Front cover of a chain guard on a conveyor drive. A side wall of 2 mm strip, 80 mm deep, will be bent to follow its outline and welded behind it.

Datum: lower shaft at (0, 0), upper shaft at (0, 428), in mm.

- The chain runs round both shafts at up to 66 mm radius.
- A tensioner shoe beside the chain reaches out to x -85.
- Both shaft ends stop 3 mm behind the cover.
- Two posts with M8 threads, at (30, 335) and (0, -77), carry the guard; it comes off for chain service.
- No fingers may reach the chain from the front.
- Load: hands and knocks only. People brush past, so no sharp outer edge.
- 40 a year.

The simplest outline that covers two equal wheels is a slot shape: two half circles joined by straight sides. The side wall can then be bent from plain strip.

The shoe sets its radius. It reaches 85 mm from the centre line; with 1 mm of air and 2 mm of wall, the outline is 88 mm. The chain itself then has 20 mm all round. The sheet measures 176 x 604 mm.

It carries no working load, and the welded wall stiffens its whole edge, so 2 mm S235 is enough. The same thickness as the strip also makes an even weld.

The sheet has no openings except two 9 mm holes for the M8 screws, so the shaft ends stay covered. It is laser-cut, and its outer edge gets a 0.4 mm chamfer, where a sleeve or hand would meet it.

The model, in build123d:

```python
"""Guard face."""

import math
from types import SimpleNamespace as Sizes
from build123d import *

LEAD_IN = 1
EDGE_BREAK = 0.4
CLEAR = {3: 3.4, 4: 4.5, 5: 5.5, 6: 6.6, 8: 9, 10: 11, 12: 13.5, 14: 15.5, 16: 17.5, 24: 26}  # ISO 273
SHAFT_Z = 987
BLOCK_HEIGHT = 57.2
FRAME_TUBE = (100, 100, 5)
PORTAL_YS = (-342, 1520)
HEAD_Y = PORTAL_YS[0] - FRAME_TUBE[0] / 2 - BLOCK_HEIGHT
DRIVE_AT = (-2512, -526, 566)
GUARD_RADIUS = 88
GUARD_SHEET = 2
GUARD_POSTS = [(30, 335), (0, -77)]
ADD = Mode.ADD
CUT = Mode.SUBTRACT
X, Y, Z = Vector(1, 0, 0), Vector(0, 1, 0), Vector(0, 0, 1)


def facing(normal, x=0, y=0, z=0, across=None):
    """A work plane that looks along normal."""
    return Plane((x, y, z), across or (Y if abs(normal.X) > 0.99 else X), normal)


def polar(radius, angle):
    return radius * math.cos(math.radians(angle)), radius * math.sin(math.radians(angle))


def outline(corners):
    """A sketch through corners (x, y) or (x, y, radius)."""
    with BuildSketch() as sketch:
        Polygon(*[c[:2] for c in corners], align=None)
        for x, y, radius in (c for c in corners if len(c) > 2):
            fillet(sketch.vertices().sort_by_distance((x, y, 0))[0], radius)
    return sketch.sketch


def oblong(xs, ys, radius=0):
    return outline([(x, y, radius) if radius else (x, y) for x, y in ((xs[0], ys[0]), (xs[1], ys[0]), (xs[1], ys[1]), (xs[0], ys[1]))])


def centred(size):
    return -size / 2, size / 2


def egg(a, b):
    """Two circles (x, y, radius) and their outer tangents."""
    way = math.degrees(math.atan2(b[1] - a[1], b[0] - a[0]))
    spread = math.degrees(math.acos((a[2] - b[2]) / math.dist(a[:2], b[:2])))
    on = lambda c, angle: Vector(c[:2]) + Vector(polar(c[2], way + angle))
    with BuildSketch() as sketch:
        with BuildLine():
            ThreePointArc(on(a, spread), on(a, 180), on(a, -spread))
            Line(on(a, -spread), on(b, -spread))
            ThreePointArc(on(b, -spread), on(b, 0), on(b, spread))
            Line(on(b, spread), on(a, spread))
        make_face()
    return sketch.sketch


def prism(sketch, span, plane=Plane.XY, mode=ADD, taper=0, edge=0):
    """Extrudes a sketch between two heights over a plane; edge rounds both rims."""
    solid = extrude(plane.offset(span[0]) * sketch, span[1] - span[0], dir=plane.z_dir, taper=taper, mode=Mode.PRIVATE).solid()
    if edge:
        rims = solid.edges().group_by(Axis(plane.origin, plane.z_dir))
        solid = solid.fillet(edge, rims[0] + rims[-1])
    add(solid, mode=mode)


def spun(profile, plane=Plane.XY, mode=ADD):
    """Revolves corners (radius, height) about the plane's normal."""
    revolve(plane.location * (Plane.XZ * outline(profile)), Axis(plane.origin, plane.z_dir), mode=mode)


def drilled(plane, points, d, depth, blind=False, seat=None, sink=0, ream=False, above=0):
    """Plain holes; seat: diameter and depth of a counterbore; sink: diameter of a countersink; above: metal over the plane."""
    return Sizes(kind="hole", plane=plane, points=points, d=d, depth=depth, blind=blind, seat=seat, sink=sink, ream=ream, above=above, tap=0)


def cutter(f):
    """The room that one feature takes out."""
    with BuildPart(mode=Mode.PRIVATE) as room:
        if f.kind == "pocket":
            prism(oblong(centred(f.width), centred(f.height), f.corner), (f.floor, f.top))
        elif f.kind == "bore":
            mouth = [(f.d / 2, f.top - LEAD_IN), (f.d / 2 + LEAD_IN, f.top)] if f.fit else [(f.d / 2, f.top)]
            spun([(0, f.floor), (f.d / 2, f.floor), *mouth, (0, f.top)])
        else:
            r = (f.tap or f.d) / 2
            mouth = [(r, f.above)]
            if f.seat:
                mouth = [(f.seat[0] / 2, f.above), (f.seat[0] / 2, -f.seat[1]), (r, -f.seat[1])]
            if f.sink:
                mouth = [(f.sink / 2, 0), (r, r - f.sink / 2)]
            step = [(r, -f.thread), (f.d / 2, -f.thread)] if f.tap and f.blind else []
            end = [(f.d / 2, -f.depth), (0, -f.depth - 0.3 * f.d)] if f.blind else [(r, -f.depth), (0, -f.depth)]
            spun([(0, f.above), *mouth, *step, *end])
    return room.part


def spots(f, height=0):
    """Where a feature's holes lie."""
    return [f.plane.location * Pos(x, y, height) for x, y in f.points]


def machine(features):
    rooms = [(cutter(f).solid(), spots(f)) for f in features.values()]
    add([room.moved(at) for room, places in rooms for at in places], mode=CUT)


def plate(sketch, thickness, features=None):
    """A flat piece that lies on z = 0."""
    with BuildPart() as part:
        prism(sketch, (0, thickness))
        if features:
            machine(features)
    return part.part


def through(thickness, points, d, **more):
    return drilled(facing(Z, z=thickness), points, d, thickness, **more)


CHAIN_RUN = Vector(0, HEAD_Y - DRIVE_AT[1], SHAFT_Z - DRIVE_AT[2])


def guard_outline(inset=0):
    return egg((0, 0, GUARD_RADIUS - inset), (0, CHAIN_RUN.length, GUARD_RADIUS - inset))


piece = plate(guard_outline(), GUARD_SHEET, {"posts": through(GUARD_SHEET, GUARD_POSTS, CLEAR[8])})
sides = [Z]
openings = False

with BuildPart() as part:
    add(piece)
    faces = [part.faces().sort_by(Axis((0, 0, 0), side))[-1] for side in sides]
    chamfer([edge for face in faces for edge in (face if openings else face.outer_wire()).edges()], EDGE_BREAK)

result = part.part
```
